- Carries the tyre of a robot's drive wheel and joins it to the axle.
- Datum: the outer face of the axle's flange; plus is away from the robot.
- The flange is 68 mm across, with six M6 threads on a 50 mm circle. A 30 mm spigot stands out 10 mm, and a 3 mm clamping ring also sits on it.
- The tyre is moulded on. It is 200 mm across, 38 mm wide and 7 mm thick, and its centre plane lies at -4.5 mm.
- Behind the flange, a fixed bearing housing 100 mm across comes up to -20 mm, its screw heads to -14 mm and its 66 mm nose to -13 mm. The flat arm that carries it reaches past the tyre to front and rear, with its outer face at -26 mm. Nothing may touch them.
- Load: 560 N standing, 1.1 kN in a bump; torque 45 N m at peak, both ways.
- 3,000 a year. The wheel must come off with hand tools.

The tyre sits partly over a fixed housing, so the wheel has to be a dish: a ring outside, a web at the flange, and open space behind. The ring is 186 mm across, which leaves 7 mm for the tyre, and clears the housing by more than 35 mm all round. The inner edge of ring and tyre, at -23.5 mm, runs 2.5 mm from the arm, so neither can grow much that way.

The web lies on the flange and is 7 mm thick; with the 3 mm clamping ring it fills the 10 mm spigot. The 30 mm bore centres the wheel, so the six 6.6 mm holes only clamp. At peak torque they share 45 / 0.025 = 1,800 N, which the friction of six tight M6 screws carries.

It is turned from 6061 aluminium, from both sides, then drilled. At 3,000 a year a die for casting is hard to pay back, and steel would nearly triple the weight. The ring is 6 mm thick at its edges and grows to 8 mm at the web.

CAD program (build123d, mm):

```python
"""Rim. Z is the wheel's axis and points away from the robot; the outer face of the axle's flange, the brief's datum, lies at z = 36."""

from math import cos, radians, sin
from build123d import *

WHEEL_D, WHEEL_W, TRACK, TYRE_T = 200, 38, 403, 7
ARM_Y = 170
HUB_Z = (26, 36)
PILOT_D = 30
WHEEL_PCD = 50
WEB_T = 7
RIM_T = 6
RIM_D, RIM_Z = WHEEL_D - 2 * TYRE_T, TRACK / 2 - WHEEL_W / 2 - ARM_Y


def outline(points, r=0):
    """A polygon, its corners rounded by r."""
    clockwise = sum((b[0] - a[0]) * (b[1] + a[1]) for a, b in zip(points, [*points[1:], points[0]])) > 0
    with BuildSketch() as sketch:
        Polygon(*(points[::-1] if clockwise else points), align=None)
        if r:
            fillet(sketch.vertices(), r)
    return sketch.sketch


def bolt_circle(d, count, start=0):
    return [(d / 2 * cos(radians(start + k * 360 / count)), d / 2 * sin(radians(start + k * 360 / count))) for k in range(count)]


def turned(profile):
    """A body of revolution about Z from (diameter, z) points."""
    with BuildPart() as body:
        with BuildSketch(Plane.XZ):
            add(outline([(d / 2, z) for d, z in profile]))
        revolve(axis=Axis.Z)
    return body.part


WHEEL_HOLES = bolt_circle(WHEEL_PCD, 6)

well, web = RIM_D - 2 * RIM_T, (HUB_Z[1], HUB_Z[1] + WEB_T)
with BuildPart() as rim:
    add(turned([(well, RIM_Z), (RIM_D, RIM_Z), (RIM_D, RIM_Z + WHEEL_W), (well, RIM_Z + WHEEL_W), (well - 4, web[1]), (PILOT_D, web[1]), (PILOT_D, web[0] + 1), (PILOT_D + 2, web[0]), (well - 4, web[0])]))
    with Locations(*WHEEL_HOLES):
        Hole(3.3)

result = rim.part
```
